Farm liquid is poured from a can into a drone's polyethylene tank through this piece, which stands on a flat top with a 3 mm wall and a 105 mm hole, countersunk to 106. Above that face it must take a cap with an M110 x 3 thread, whose skirt reaches 22 mm below the mouth, seal against a sponge ring of 107.5 mm outside and 92 inside, hold a strainer basket of 91.2 mm with a rim 96 mm across and 1 mm thick, and keep a 9 mm high ring for the cap's strap at its foot. It must never leak or work loose under vibration, and 2,000 are made a year.

A tank that must not leak wants a welded neck, not a gasket and screws, so I mould it in HDPE like the tank and spin-weld it in.

The weld is a shear joint. A 106 mm spigot meets the 105 mm hole and melts 2.5 mm in, until the shoulder seats. Below it a 104.5 mm pilot centres the neck, and a groove in the shoulder takes the flash.

The neck stands 34 mm high. The thread is turned after moulding, on the top 14 mm, and the 6 mm below it are turned to the same 110 mm, where the tool is drawn out. The lip at the mouth narrows to 92 mm to carry the sponge ring, and a 1 mm recess of 96.8 mm sinks the strainer's rim flush.

A bead 9.3 mm above the shoulder traps the strap's ring between itself and the tank. The ring goes on before welding. Four notches in the bead take the welder's driver. The bead ends at 11.1 mm, just under the closed cap's edge at 12.

The model, in CadQuery:

```python
"""Filler neck."""

import math
import cadquery as cq

DRAFT = 0.6  # mouldings
FINE_PITCH = 3
TANK_WALL = 3
NECK_D = 110
NECK_H = 34
NECK_BORE = 92
SPOUT_WALL, SPOUT_STEP, SPOUT_THREAD = 4.5, 2.5, 14  # the neck is spin-welded into the tank
WELD_BITE, WELD_DROP = 0.5, 2.5  # a shear joint: the spigot is so much larger a side than its hole, and melts so far in, until its shoulder seats
WELD_PLAY, WELD_PILOT, FLASH_TRAP = 0.25, 2, 1  # a pilot under the spigot centres it, and a groove in the shoulder takes the flash
STRAINER_D, STRAINER_T = 96, 1  # its rim lies in the neck, under the gasket
TETHER_RING = 9
BEAD_Z, BEAD = TETHER_RING + 0.3, 2.5  # the bead on a neck, against which the tether's ring is pushed on
RELIEF = 2 * FINE_PITCH


def lean(depth, angle=DRAFT):
    """How far a face at that angle runs off over that depth."""
    return abs(depth) * math.tan(math.radians(angle))


SPOUT_TIP = -WELD_DROP - WELD_PILOT


def spout(d, high, bore, mouth):
    """A threaded neck as it is made, with its shoulder on z = 0, a weld spigot for the tank's wall under it and a lip for the gasket."""
    r, spigot, guide = d / 2, d / 2 - SPOUT_STEP + WELD_BITE, d / 2 - SPOUT_STEP - WELD_PLAY
    core = r - SPOUT_WALL
    outside = [
        (guide - 0.1, SPOUT_TIP),
        (guide, guide - spigot - WELD_DROP),
        (spigot, -WELD_DROP),
        (spigot + lean(WELD_DROP + FLASH_TRAP, 1), FLASH_TRAP),
        (spigot + FLASH_TRAP, FLASH_TRAP),
        (spigot + FLASH_TRAP + 0.1, 0),
        (r + 0.1, 0),
        (r + lean(high - BEAD_Z), BEAD_Z),
        (r + BEAD, BEAD_Z),
        (r + BEAD - 0.1, BEAD_Z + 1.8),
        (r + lean(high - BEAD_Z - 1.8), BEAD_Z + 1.8),
        (r, high - 1),
        (r - 1, high),
    ]
    inside = [
        (mouth / 2, high),
        (mouth / 2, high - STRAINER_T),
        (bore / 2, high - STRAINER_T),
        (bore / 2, high - TANK_WALL),
        (core - 0.15, high - TANK_WALL),
        (core + 0.3, SPOUT_TIP),
    ]
    piece = cq.Workplane("XZ").polyline(outside + inside).close().revolve(360, (0, 0, 0), (0, 1, 0))

    # notches in the bead for the welder's driver
    x0, x1, step = r + 0.6, r + BEAD + 2, lean(2, 5)
    notch = (
        cq.Workplane(cq.Plane(origin=(0, 0, BEAD_Z + 2), xDir=(1, 0, 0), normal=(0, 0, -1)))
        .center((x0 + x1) / 2, 0)
        .rect(x1 - x0 + 2 * step, 8 + 2 * step)
        .extrude(2, taper=5)
    )
    for angle in (45, 135, 225, 315):
        piece = piece.cut(notch.rotate((0, 0, 0), (0, 0, 1), angle))

    thread = (
        cq.Workplane("XY", origin=(0, 0, high - SPOUT_THREAD - RELIEF))
        .circle(r + 1)
        .circle(r)
        .extrude(SPOUT_THREAD + RELIEF)
    )
    return piece.cut(thread)


FILLER_NECK = (NECK_D, NECK_H, NECK_BORE)

result = spout(*FILLER_NECK, STRAINER_D + 0.8)
```
